The central gear of a 15 kW grinding head drives four idlers at once. Heights are from the upper face of the shaft's lower bearing.

- Shaft: 38 mm, with a 10 × 8 × 25 mm parallel key. A 68 mm collar on the shaft ends the gear's room at 31 mm.
- Lower bearing: 35 × 72 mm. The gear rests on its inner ring and must not touch the outer ring or the housing round it, which turn at another speed.
- Idlers: 32 teeth, module 3, 20° pressure angle, on a 102 mm radius, 90° apart, toothed from 3 to 33 mm.
- Torque: 98 N m, peaks of 147 N m, both directions, about 1,575 rpm against the idlers' carrier.
- Oil reaches it from the idlers only.
- 300 a year.

The 102 mm centre distance with 32-tooth idlers of module 3 leaves 36 teeth for this gear. That number divides by four, so all four idlers mesh in the same phase.

At the peak each mesh carries 147 / 0.054 / 4 = 680 N, little for module 3. Wear decides the material instead: the gear meets four idlers per turn on sparse oil and runs both ways. It is 16MnCr5, case-hardened to about 60 HRC.

The toothed part is 28 mm wide, from 3 mm up to the collar. Below it a 46 mm boss, 3 mm long, bears on the bearing's inner ring and lifts the 114 mm toothed body clear of the outer ring and housing.

The blank is turned and hobbed, and the keyway broached under the middle of a tooth, which ties the teeth to the shaft's key. Hardening moves the bore slightly, so it is ground last, for a press fit.

A closed boss would be too thin over the keyway: 0.7 mm would be left in the middle and 0.15 mm at the corners, which would crack in hardening and shed splinters into the bearing and teeth. So before hardening, the boss is milled open in line with the keyway, 10 mm wide and over its full 3 mm length; the rest of its face still bears on the inner ring.

The part in FreeCAD (millimetres):

```python
"""Sun gear. The upper face of the shaft's lower bearing lies at z = 106."""

import math
import FreeCAD as App
import Part
from FreeCAD import Vector

KEY = {5: (5, 3, 2.3), 8: (7, 4, 3.3), 10: (8, 5, 3.3), 12: (8, 5, 3.3)}  # DIN 6885 by width: height, depth in the shaft, in the hub
B6207 = (35, 72, 17)
LEAD = 0.5  # lead-in chamfer
MODULE = 3
SUN_TEETH = 36
BACKLASH = 0.15
LOWER_Z = 89  # underside of the shaft's lower bearing
GEAR_Z, GEAR_TOP, GEAR_BORE, GEAR_BOSS = LOWER_Z + B6207[2], 139, 38, 46
SIDES = (-1, 1)


def polar(r, angle):
    return Vector(r * math.cos(math.radians(angle)), r * math.sin(math.radians(angle)), 0)


def hub_keyway(bore, width, low, high):
    return Part.makeBox(bore / 2 + KEY[width][2], width, high - low, Vector(0, -width / 2, low))


def half_tooth(module, teeth, radius, backlash):
    """Half the angle that an involute tooth takes up at a radius; pressure angle 20 degrees."""
    involute = lambda a: math.tan(a) - a
    base = module * teeth / 2 * math.cos(math.radians(20))
    return math.degrees((math.pi * module / 2 - backlash) / (module * teeth) + involute(math.radians(20)) - involute(math.acos(min(base / radius, 1))))


def gear_outline(module, teeth):
    pitch, step = module * teeth / 2, 360 / teeth
    tip, root = pitch + module, pitch - 1.25 * module
    low = pitch * math.cos(math.radians(20))
    flank = [(r, half_tooth(module, teeth, r, BACKLASH)) for r in (low, (low + tip) / 2, tip)]
    foot = flank[0][1]
    curves = []
    for at in (k * step for k in range(teeth)):
        rising, falling = [[polar(r, at + side * a) for r, a in flank] for side in SIDES]
        curves += [
            Part.LineSegment(polar(root, at - foot), rising[0]),
            Part.Arc(*rising),
            Part.Arc(rising[2], polar(tip, at), falling[2]),
            Part.Arc(*reversed(falling)),
            Part.LineSegment(falling[0], polar(root, at + foot)),
            Part.Arc(polar(root, at + foot), polar(root, at + step / 2), polar(root, at + step - foot)),
        ]
    return Part.Face(Part.Wire([c.toShape() for c in curves]))


TEETH_Z = GEAR_Z + 3
key = (GEAR_BORE, 10)
low, high = GEAR_Z, GEAR_TOP - 2

wheel = gear_outline(MODULE, SUN_TEETH).extrude(Vector(0, 0, high - TEETH_Z))
wheel.translate(Vector(0, 0, TEETH_Z))
wheel = wheel.fuse(Part.makeCylinder(GEAR_BOSS / 2, TEETH_Z - low, Vector(0, 0, low)))
wheel = wheel.cut(Part.makeCylinder(GEAR_BORE / 2, high - low, Vector(0, 0, low))).removeSplitter()

bore_rims = [e for e in wheel.Edges if isinstance(e.Curve, Part.Circle) and abs(e.Curve.Radius - GEAR_BORE / 2) < 1e-6]
wheel = wheel.makeChamfer(LEAD, bore_rims)

wheel = wheel.cut(hub_keyway(*key, low, high))
wheel = wheel.cut(hub_keyway(GEAR_BOSS, key[1], low, TEETH_Z))  # opens the boss, whose thin skin over the keyway would crack in hardening

result = wheel.removeSplitter()
Part.show(result)
```
